The driver of our robot needs a view to the rear. Hold a small sealed camera upright above the deck, looking backward.

Measure from the middle between two M4 threads in the flat deck, which lie 24 mm apart across the robot. The camera is 40 mm wide, 76 mm high and 20 mm deep. Its centre is 106 mm above the deck and its back face 24.2 mm forward of the threads. In that back face are two M4 threads on the centre line, 78 and 134 mm above the deck. The deck screws must be reachable from above with the camera in place. The foot of the mast's tower begins 30 mm forward of the threads, and the bracket must stay clear of it; above that foot there is room for the heads of the camera's screws.

The camera weighs only 90 g, but people will grab it: allow for 100 N, fore or aft, at its top edge. It stands in rain and mud. One per robot, 100 robots a year.

A hand on the camera is the real load here. 100 N at 144 mm bends the foot with about 14 N m. In 4.76 mm sheet, 44 mm wide less two screw holes, that gives 107 MPa, against a yield near 190 for 5052-H32. Sheet of 2.28 mm would see over 450 MPa and fold.

One laser-cut strip with a single bend does it, with no tooling and no joint to work loose. The inside radius is 7.5 mm, 1.58 times the thickness. Handbooks ask for about 1.5 times in 5052-H32 this thick, which is 7.1 mm; a bend of 6 mm, 1.26 times, may crack. The foot is flat again 13 mm before the deck screws' heads begin.

The upright is 146 mm high and has two 4.5 mm holes for screws into the camera's back. The foot runs rearward for 38 mm, under the camera and out beyond it. There the deck screws' heads start just behind the camera's front face, so a driver reaches them straight from above.

The upright's top corners stand 2 mm out from the camera just where hands grab it, and left square they would dig in. So the strip's four corners are rounded to 6 mm and its edges to 0.5 mm, and the holes are deburred.

CAD program (CadQuery, mm):

```python
"""Rear camera bracket. It stands on the deck at z = 0; x runs rearward from the upright's front face, and the deck's threads lie at x = 29."""

import cadquery as cq

THICK_SHEET = 4.76
CLEARANCE = {2.5: 2.9, 3: 3.4, 4: 4.5, 5: 5.5, 6: 6.6, 8: 9}
REAR_BRACKET_H = 146
REAR_BRACKET_W = 44
REAR_BRACKET_FOOT = 38
REAR_BEND_R = 7.5  # 5052-H32 this thick asks for 1.5 times its thickness
REAR_CORNER_R = 6
REAR_EDGE_R = 0.5  # hands grab the camera and the upright behind it
REAR_CAMERA_Z = 106
REAR_CAMERA_SPAN = 56
REAR_FOOT_SCREWS = [(29, -12), (29, 12)]
REAR_CAMERA_SCREWS = [(0, REAR_CAMERA_Z + side * REAR_CAMERA_SPAN / 2) for side in (-1, 1)]

bend_end = REAR_BEND_R + THICK_SHEET

bracket = (
    cq.Workplane("XZ")
    .moveTo(bend_end, 0)
    .lineTo(REAR_BRACKET_FOOT, 0)
    .lineTo(REAR_BRACKET_FOOT, THICK_SHEET)
    .lineTo(bend_end, THICK_SHEET)
    .tangentArcPoint((THICK_SHEET, bend_end), relative=False)
    .lineTo(THICK_SHEET, REAR_BRACKET_H)
    .lineTo(0, REAR_BRACKET_H)
    .lineTo(0, bend_end)
    .tangentArcPoint((bend_end, 0), relative=False)
    .close()
    .extrude(REAR_BRACKET_W / 2, both=True)
)

foot_holes = cq.Workplane("XY").pushPoints(REAR_FOOT_SCREWS).circle(CLEARANCE[4] / 2).extrude(THICK_SHEET)
camera_holes = cq.Workplane("YZ").pushPoints(REAR_CAMERA_SCREWS).circle(CLEARANCE[4] / 2).extrude(THICK_SHEET)

result = (
    bracket.cut(foot_holes)
    .cut(camera_holes)
    .edges("(|X and >Z) or (|Z and >X)")
    .fillet(REAR_CORNER_R)
    .edges("|Y and >Z")
    .fillet(REAR_EDGE_R)  # from the top it runs on round the whole strip, on both faces
)
```
